We need a wall between the wet deck and the electrics of a pipetting workstation. A litre spilled on the deck must not get through.

Heights are from the top of the rear base beam, x from the machine's middle, depths backwards from the plane where the deck's seal meets the wall, at heights 6 to 16 mm.

- Base beam: reaches to depth 24; M4 threads at depth 12, x ±120 and ±330.
- Upper beam: underside at height 551.5; M4 threads at depth 12, x 0 and ±330.
- Side plates: 846 mm apart.
- Power supply, 480 g, 150 W, behind the wall: M3 threads 77 mm apart across and 117 mm apart in height, centred on x 240, height 268.5.
- Main board, 140 x 72 mm, lying flat: fixing points at x ±65, depths 12 and 74.
- M4 earth stud: x -300, depth 51. It earths the wall and, through the wall's screws, the frame.
- Outer rear panel: depth 80.5.

200 a year.

The wall must seal against the deck and carry the electrics on its dry side. I make both from one 1.5 mm sheet of 5052 aluminium, laser-cut, bent and powder coated. Aluminium also spreads heat from the supply, which lies flat against it.

The foot runs back 80 mm over the base beam and becomes the main board's shelf, with four 4.2 mm holes for pressed-in standoffs and a 4 mm one for the earth stud. The powder coat is masked at the stud and at the wall's screws, because the frame is earthed through them. The foot stops 0.5 mm short of the outer panel.

The upright has no opening below the supply's screw holes. The lowest of these is at 210 mm, 194 mm above the seal. The lower bend has a 3 mm radius, so the face is already flat where the seal starts at 6 mm.

A 19 mm flange at the top goes under the upper beam. The wall is 550.7 mm high in a space of 551.5 mm: folded height varies, and shims can fill a gap but not cure an overlong wall. The width of 844 mm leaves 1 mm on each side.

The part in CadQuery (millimetres):

```python
"""Rear wall. Its foot is the shelf of the main board.

The brief's height 0 is z = 71.5 here, and its depth 0 is y = 264."""

import cadquery as cq

SKIN_Y = 346
SHEET = 1.5
FLOOR_Z = 40
FRAME_X = 423
BEAM_H, BEAM_TOP = 30, 683
REAR_BEAM = (262, 282, BEAM_TOP - 60, BEAM_TOP)
SHIM = 0.8
INNER_Y = SKIN_Y - SHEET
BASE_TOP = FLOOR_Z + SHEET + BEAM_H
WALL_Y = 264
WALL_BACK = WALL_Y + SHEET
EARTH_X = 300
SUPPLY_X, SUPPLY_Z = 240, 340  # centre of the power supply's screw holes
BOARD_EDGE = 5
MAIN_BOARD = (140, 72)
MAIN_BOARD_Y = 307
CLEARANCE = {3: 3.4, 4: 4.5}

low, high = BASE_TOP, REAR_BEAM[2] - SHIM  # shims are picked to fill the gap
r = 2 * SHEET  # outside radius of the bends

wall = (
    cq.Workplane("YZ", origin=(1 - FRAME_X, 0, 0))
    .moveTo(INNER_Y - 0.5, low)
    .lineTo(WALL_Y + r, low)
    .tangentArcPoint((WALL_Y, low + r), relative=False)
    .lineTo(WALL_Y, high - r)
    .tangentArcPoint((WALL_Y + r, high), relative=False)
    .lineTo(WALL_Y + 19, high)
    .lineTo(WALL_Y + 19, high - SHEET)
    .lineTo(WALL_Y + r, high - SHEET)
    .tangentArcPoint((WALL_BACK, high - r), relative=False)
    .lineTo(WALL_BACK, low + r)
    .tangentArcPoint((WALL_Y + r, low + SHEET), relative=False)
    .lineTo(INNER_Y - 0.5, low + SHEET)
    .close()
    .extrude(2 * (FRAME_X - 1))
)

# Foot: wall screws, main board posts and earth stud
wall = wall.cut(
    cq.Workplane("XY", origin=(0, WALL_Y + 12, low))
    .pushPoints([(x, 0) for x in (-330, -120, 120, 330)])
    .circle(CLEARANCE[4] / 2)
    .extrude(SHEET)
)
wall = wall.cut(
    cq.Workplane("XY", origin=(0, MAIN_BOARD_Y, low))
    .rarray(MAIN_BOARD[0] - 2 * BOARD_EDGE, MAIN_BOARD[1] - 2 * BOARD_EDGE, 2, 2)
    .circle(4.2 / 2)
    .extrude(SHEET)
)
wall = wall.cut(
    cq.Workplane("XY", origin=(-EARTH_X, 315, low))
    .circle(4 / 2)
    .extrude(SHEET)
)

# Head: screws into the rear beam
wall = wall.cut(
    cq.Workplane("XY", origin=(0, WALL_Y + 12, high - SHEET))
    .pushPoints([(x, 0) for x in (-330, 0, 330)])
    .circle(CLEARANCE[4] / 2)
    .extrude(SHEET)
)

# Power supply screws
wall = wall.cut(
    cq.Workplane("XZ", origin=(SUPPLY_X, WALL_BACK, SUPPLY_Z))
    .rarray(77, 117, 2, 2)
    .circle(CLEARANCE[3] / 2)
    .extrude(SHEET)
)

result = wall
```
